Each of a drone's two spray pumps lies level under the tank. Its inner end plugs into a pipe port over an O-ring; its motor end needs a support from the tank's floor.

Measured from the pump's axis at the outer face of its flange:
- Flange: M4 holes at 25 mm to each side and 25 mm up, and two more below. The 58 mm round motor housing passes outward through the middle.
- Tank floor: two bosses with M6 threads, faces 59 mm above the axis, 36 mm to each side, 11 mm outward. Their screws come from below, after the pump is plugged in.
- The port may place the pump a little in or out.
- Load: pump under 0.6 kg at 5 g, so 30 N.
- Pesticide and washing water. Yearly need: 40,000.

The support is an angle: an upright plate on the flange and a shelf under the tank, both 3.5 mm thick. The plate uses only the two upper flange screws, and a 59 mm arc clears the motor housing. It widens upward from 64 to 86 mm to meet the shelf, which takes the M6 screws 36 mm to each side. Two 2.4 mm ribs tie shelf and plate together; 30 N asks for no more.

The holes in the shelf are slots, open at the outer edge. That lets the bracket follow the pump inward on its O-ring port. It also means that the slots lie along the mould's draw, like the plate's holes, so the tool needs no slide. Outward, the slots' closed ends set the limit. They lie 6.7 mm off the flange, which gives 1.3 mm before they meet the screws; at 7.7 mm they would give only 0.3 mm.

I mould it in PA6-GF30, which is stiff enough at this thickness and doesn't corrode. A bent steel angle would need coating and a cut-out of the same shape.

The model, in OpenSCAD:

```openscad
// Pump bracket. Hangs a pump from the tank's floor by two of its flange screws.

$fn = 96;
EPS = 0.01;

DRAFT = 1.0;
CLEAR_4 = 4.5;
BOTH = [-1, 1];
CENTRE = [[0, 0]];

TANK_BOTTOM = 226;
INSERT_T = 3;
PUMP_Z = 164;
PUMP_D = 58;
PUMP_SCREWS = [[25, 25], [-25, 25]];
STAY_T = 3.5;
STAY_TOP = TANK_BOTTOM - INSERT_T - PUMP_Z;
STAY_SCREW = [36, 11];

x = STAY_SCREW[0];
z = STAY_SCREW[1];
u = PUMP_SCREWS[0][0];
v = PUMP_SCREWS[0][1];

function unit(a) = a / norm(a);

// The arc of radius r that rounds the corner at p, between its neighbours a and b.
function arc(a, p, b, r, steps = 24) =
    let (
        to_a = unit(a - p),
        to_b = unit(b - p),
        half = acos(to_a * to_b) / 2,
        c = p + unit(to_a + to_b) * r / sin(half),
        first = p + to_a * r / tan(half) - c,
        from = atan2(first[1], first[0]),
        side = to_a[0] * to_b[1] - to_a[1] * to_b[0] < 0 ? 1 : -1,
        turn = side * (180 - 2 * half)
    )
    [for (k = [0:steps]) c + r * [cos(from + turn * k / steps), sin(from + turn * k / steps)]];

// A convex sketch, narrowing by the draft as it rises from start to end.
module pad(start, end, draft = DRAFT) {
    hull() {
        translate([0, 0, start])
            linear_extrude(EPS) children();
        translate([0, 0, end - EPS])
            linear_extrude(EPS)
                offset(delta = -(end - start) * tan(draft)) children();
    }
}

module oblong(w, h, x = 0, y = 0) {
    translate([x, y]) square([w, h], center = true);
}

// Round holes through the plate, d across at its top.
module cored(spots, d) {
    for (p = spots)
        translate([p[0], p[1], -EPS])
            cylinder(
                h = STAY_T + 2 * EPS,
                d1 = d - 2 * (STAY_T + EPS) * tan(DRAFT),
                d2 = d + 2 * EPS * tan(DRAFT)
            );
}

module plate_outline() {
    right = [u + 7, v - 7];
    left = [-right[0], right[1]];
    top_right = [x + 8, STAY_TOP - 1];
    top_left = [-top_right[0], top_right[1]];
    polygon(concat(
        arc(top_left, left, right, 3),
        arc(left, right, top_right, 3),
        [top_right, top_left]
    ));
}

module slot_outline() {
    top_left = [x - 3.4, z + 8];
    left = [x - 3.2, z - 4.3];
    right = [x + 3.2, z - 4.3];
    top_right = [x + 3.4, z + 8];
    polygon(concat(
        [top_left],
        arc(top_left, left, right, 3),
        arc(left, right, top_right, 3),
        [top_right]
    ));
}

difference() {
    union() {
        pad(0, STAY_T) plate_outline();
        pad(0, z + 7, 0.5) oblong(2 * x + 18, STAY_T, 0, STAY_TOP - STAY_T / 2);
        for (s = BOTH)
            pad(1, z + 3) oblong(2.4, STAY_TOP - 34, s * 14, STAY_TOP / 2 + 16);
    }

    // the slots' closed ends let the bracket follow the pump 1.3 mm outward
    for (m = [0, 1])
        mirror([m, 0, 0])
            translate([0, STAY_TOP + 1, 0])
                rotate([90, 0, 0])
                    linear_extrude(STAY_T + 2) slot_outline();

    cored(CENTRE, PUMP_D + 1, $fn = 240);
    cored(PUMP_SCREWS, CLEAR_4 + 0.1);
}
```
